To clean the foam of a 460 cc engine's air cleaner, the user takes off this outer half by hand; the engine draws about 11.5 L/s at 3,000 rpm, in rain and dust. From the middle of the upright joint plane, the fixed half has a 106 by 241 mm opening with 22 mm corners, a recess 1.9 mm wide and 3 mm deep round it, and at top and bottom a beaded ledge 28 mm wide and 2.5 mm thick, reaching to 132.5 mm, for a spring clip that grips both halves. The 12 mm foam lies flush with the joint, on a ring 9 mm inside the opening and 8.4 mm below the joint; the lid comes off forward past a frame tube 57 mm to the left, has 65 mm of depth, and is made 20,000 times a year. In front of that tube hangs a folding handle, which reaches to 49 mm left of the middle until it is raised.

Dust must not pass round the foam, and rain must not fall in. A 1 mm inner wall ends at the joint, opposite the fixed half's ring, and the two squeeze the foam from 12 to 8.4 mm all round. Outside it, a tongue 1.7 mm thick and 2.8 mm long enters the recess and centres the lid.

Air enters through three slots of 48 by 7 mm in the underside. Together they open about 980 mm², so 11.5 L/s passes at 12 m/s.

The shell is polypropylene, 2.5 mm thick and 56.5 mm deep, which stays within the frame. Its rim is 113 mm wide, which just passes the frame tube. The hanging handle stands 7.5 mm in the rim's way, so the user lifts it with one hand and draws the lid off with the other. Beaded ledges match those of the fixed half, so the clips snap on without tools. The front falls away slightly beyond two creases. Walls have 1.5 degrees of draft, and one slide in the mould forms the slots.

The model, in CadQuery:

```python
"""Air lid, from the middle of the joint plane: y points up, and z forward, away from the fixed half."""

import cadquery as cq

SIDES = (-1, 1)
PLASTIC = 2.5  # moulded wall
AIR_W = 106
AIR_H = 241
AIR_R = 22
AIR_LID = 54
AIR_BAND = 6
AIR_RIM = 3.5
AIR_CREASE = 30
FOAM_WALL = 9
AIR_INLET_ZS = (17, 27, 37)
CLIP_Y = AIR_H / 2 + 12


def air_plan(grow=0):
    return (
        cq.Sketch()
        .rect(AIR_W + 2 * grow, AIR_H + 2 * grow)
        .vertices()
        .fillet(AIR_R + grow)
    )


def prism(plan, z0, z1, draft=0):
    return (
        cq.Workplane("XY", origin=(0, 0, z0))
        .placeSketch(plan)
        .extrude(z1 - z0, taper=draft)
    )


def tub(plan, depth, draft, r):
    """A body that rises from its plan with draft, its top edge rounded."""
    return prism(plan, 0, depth, draft).faces(">Z").edges().fillet(r)


def air_lid_form(skin):
    """Its front falls away slightly beyond two creases."""
    form = tub(air_plan(skin), AIR_LID + skin, 1.5, 8 + skin)
    for s in SIDES:
        crease = cq.Plane(origin=(s * AIR_CREASE, 0, AIR_LID), xDir=(0, 1, 0), normal=(s, 0, 12))
        above = cq.Workplane(crease).workplane(offset=skin).rect(400, 400).extrude(50)
        form = form.cut(above)
    return form


def air_shell(cavity):
    """Half of the air box, with its rim, the clips' ledges, and an inner wall that squeezes the foam all round."""
    foam_wall = (
        prism(air_plan(-FOAM_WALL), 0, 60, draft=-0.5)
        .cut(prism(air_plan(-FOAM_WALL - 1), 0, 60, draft=0.5))
        .intersect(air_lid_form(PLASTIC / 2))
    )
    skin = air_lid_form(PLASTIC).cut(cavity)
    ledges = (
        cq.Workplane("XY")
        .pushPoints([(0, s * (CLIP_Y - 1)) for s in SIDES])
        .rect(28, 2)
        .extrude(PLASTIC + 0.6)
    )
    rim = (
        prism(air_plan(AIR_RIM), 0, AIR_BAND, draft=1)
        .union(cq.Workplane("XY").rect(28, 2 * CLIP_Y).extrude(PLASTIC))
        .union(ledges)
        .cut(cavity)
    )
    return foam_wall.union(skin).union(rim)


def air_inlets():  # in the lid's underside
    return (
        cq.Workplane("XZ", origin=(0, FOAM_WALL + 3 - AIR_H / 2, 0))
        .pushPoints([(0, z) for z in AIR_INLET_ZS])
        .slot2D(48, 7)
        .extrude(60)
    )


cavity = air_lid_form(0)

lid = (
    prism(air_plan(1.7), -2.8, 0)
    .cut(prism(air_plan(), -2.8, 0))
    .union(prism(air_plan(AIR_RIM - 0.5), 0, 2 * AIR_BAND + 1, draft=1))
    .cut(cavity)
    .union(air_shell(cavity))
    .cut(air_inlets())
)

result = lid
```
